A pool robot's bottom lid carries its filter and is held by two sliding latches, one at each side. The owner frees it with bare fingers. Design the latch; 40,000 a year.

Heights are from the lid's underside, distances inward from the inner face of the chassis wall.
- The wall has a slot 30 mm wide from height 8.2 to 12.6. Below it the rim is chamfered, 3 mm deep and 4 mm high.
- The latch slides in a pocket of the lid, 28.3 mm wide at its roof, which lies at 12.2, and open below. Its inner end is at 79.5. Two 7 mm posts stand in it at 10 and 67. Each ends at height 8.0 in a 12 mm washer.
- A 4 mm coil spring, 14.5 mm long as fitted, pushes outward from the post at 67.
- A finger well, 21 mm wide, opens above the latch between 19 and 48.

Stroke: 4.5 mm. With the wet debris all on one side, each latch holds 43 N. Pushing the lid in must work the latch by itself. Nothing may stand out below the lid.

Snapping in, sliding wet and springing back without grease points to acetal, injection moulded.

The body is a flat plate, 28 mm wide and 3.8 mm thick. Its tip reaches 3.5 mm into the wall, and the 4.5 mm stroke frees it with 1 mm to spare. At 43 N the flat underside, about 28 × 2 mm, sees 0.8 MPa.

The tip has two slopes. A 60° ramp on top meets the rim's chamfer and pushes the latch back as the lid goes in. A shallow 1:3 slope below finds the slot and draws the lid up.

Two slots, 7.4 mm wide, run on the posts and stop the latch outward. Inward, the end of the pocket stops it after 4.5 mm; the slots alone would allow 5.0. A channel open at the top holds the spring.

For the fingers, the plate is cut through under the well, and a scoop hangs below its inner end. Its lip is 2.2 mm thick and reaches 7 mm under the well, so the finger that pulls the latch back also draws the lid out. It ends 0.3 mm above the lid's underside.

CAD program (build123d, mm):

```python
"""Latch."""

import functools
import math
from build123d import *

DRAFT = 0.6
SKIN = 2.5
SKIN_R = 1.2
SMALL_BOSS = 7
CHASSIS_Y = 144
LID_LOW = 8
LID_TOP = 10.5
LATCH_HALF, LATCH_LOW, LATCH_TOP, LATCH_BACK, LATCH_TIP, LATCH_POSTS, LATCH_TRAVEL = 14, 16.2, 20, 66, CHASSIS_Y + 0.5, (74, 131), 4.5
LATCH_LEAD = 0.5
LATCH_LAND = 1.2
LATCH_ANGLE = 60
WELL_HALF = 10.5
WELL_Y = (97, 122)
SCOOP_L = 7
LATCH_SPRING = (LATCH_POSTS[0] + SMALL_BOSS / 2, 92)


def lean(length, angle=DRAFT):
    return length * math.tan(math.radians(angle))


def polar(r, angle):
    return r * math.cos(math.radians(angle)), r * math.sin(math.radians(angle))


def spot(axis, at, u, v):
    """The point u, v of the plane across that axis: y, z for "x"; x, z for "y"; x, y for "z"."""
    return Vector({"x": (at, u, v), "y": (u, at, v), "z": (u, v, at)}[axis])


def tangents(circles):
    """For circles listed anticlockwise: each with the angles at which a band round them arrives and leaves."""
    leave = [math.degrees(math.atan2(b[1] - a[1], b[0] - a[0]) - math.acos((a[2] - b[2]) / math.dist(a[:2], b[:2]))) for a, b in zip(circles, circles[1:] + circles[:1])]
    return [(c, leave[k - 1], leave[k - 1] + (leave[k] - leave[k - 1]) % 360) for k, c in enumerate(circles)]


def outline(axis, at, shape, inset=0):
    """A closed sketch, moved in by inset: a polygon of (u, v), or a band round circles (u, v, r)."""
    if len(shape[0]) == 3:
        arcs = [[spot(axis, at, u + polar(r - inset, t)[0], v + polar(r - inset, t)[1]) for t in (a, (a + b) / 2, b)] for (u, v, r), a, b in tangents(shape)]
        return Wire([e for p, q in zip(arcs, arcs[1:] + arcs[:1]) for e in (Edge.make_three_point_arc(*p), Edge.make_line(p[2], q[0]))])
    corners = [Vector(p) for p in shape]
    hand = math.copysign(1, sum(a.cross(b).Z for a, b in zip(corners, corners[1:] + corners[:1])))
    inward = [Vector(0, 0, hand).cross(b - a).normalized() for a, b in zip(corners, corners[1:] + corners[:1])]
    moved = [p + (inward[k - 1] + inward[k]) * (inset / (1 + inward[k - 1].dot(inward[k]))) for k, p in enumerate(corners)]
    return Wire.make_polygon([spot(axis, at, p.X, p.Y) for p in moved])


def oblong(u0, u1, v0, v1, r=0):
    corners = [(u0 + r, v0 + r), (u1 - r, v0 + r), (u1 - r, v1 - r), (u0 + r, v1 - r)]
    return [(*c, r) for c in corners] if r else corners


def pad(axis, shape, start, end, draft=DRAFT, inset=0):
    """The sketch extruded along the axis from start to end, narrowing by its draft."""
    if not draft:
        return Solid.extrude(Face(outline(axis, start, shape, inset)), spot(axis, end - start, 0, 0))
    return Solid.make_loft([outline(axis, start, shape, inset), outline(axis, end, shape, inset + lean(abs(end - start), draft))], ruled=True)


def beyond(point, normal, size=600):
    """All that lies on that side of a plane."""
    return Plane(point, z_dir=normal) * Solid.make_box(size, size, size, Plane((-size / 2, -size / 2, 0)))


def cut(tools):
    add(tools, mode=Mode.SUBTRACT)


def spring_channel():
    return pad("z", oblong(-2.3, 2.3, *LATCH_SPRING), LATCH_LOW - 0.3, LATCH_TOP, -1)


def finger_well():
    return pad("z", oblong(-WELL_HALF, WELL_HALF, *WELL_Y, 2), LATCH_TOP, LID_TOP, 3)


@functools.cache
def make_latch():
    """It runs on two posts. Pulling the scoops toward each other frees the lid, and the same fingers draw it out.
    The lid's underside is at z = 8, and the inner face of the chassis wall at y = 141"""
    half, back = SMALL_BOSS / 2 + 0.2, WELL_Y[0] - SKIN + 0.3
    with BuildPart() as latch:
        add(pad("z", oblong(-LATCH_HALF, LATCH_HALF, LATCH_BACK, LATCH_TIP, 2), LATCH_LOW, LATCH_TOP, 1))
        fillet(latch.edges().group_by(Axis.Z)[-1], SKIN_R)
        cut(beyond((0, LATCH_TIP, LATCH_LOW + LATCH_LAND), (0, *polar(1, 90 - LATCH_ANGLE)), 60))  # the rim of the chassis pushes it back
        cut(beyond((0, LATCH_TIP, LATCH_LOW + LATCH_LEAD), (0, 1, -3), 60))  # it finds the slot and draws the lid up
        add(pad("z", oblong(-4.5, 4.5, LATCH_POSTS[0] + LATCH_TRAVEL + 7, back + 1), LATCH_LOW, LATCH_LOW - 2, 1))
        add(pad("z", oblong(-WELL_HALF - 2.2, WELL_HALF + 2.2, back, WELL_Y[0] + SCOOP_L, 2), LATCH_LOW, LID_LOW + 0.3, 1))
        cut([pad("z", [(0, y + 0.2, half), (0, y + LATCH_TRAVEL + 0.3, half)], LATCH_LOW, LATCH_TOP, -1) for y in LATCH_POSTS])
        cut([spring_channel(), finger_well()])
    return latch.part


result = make_latch()
```
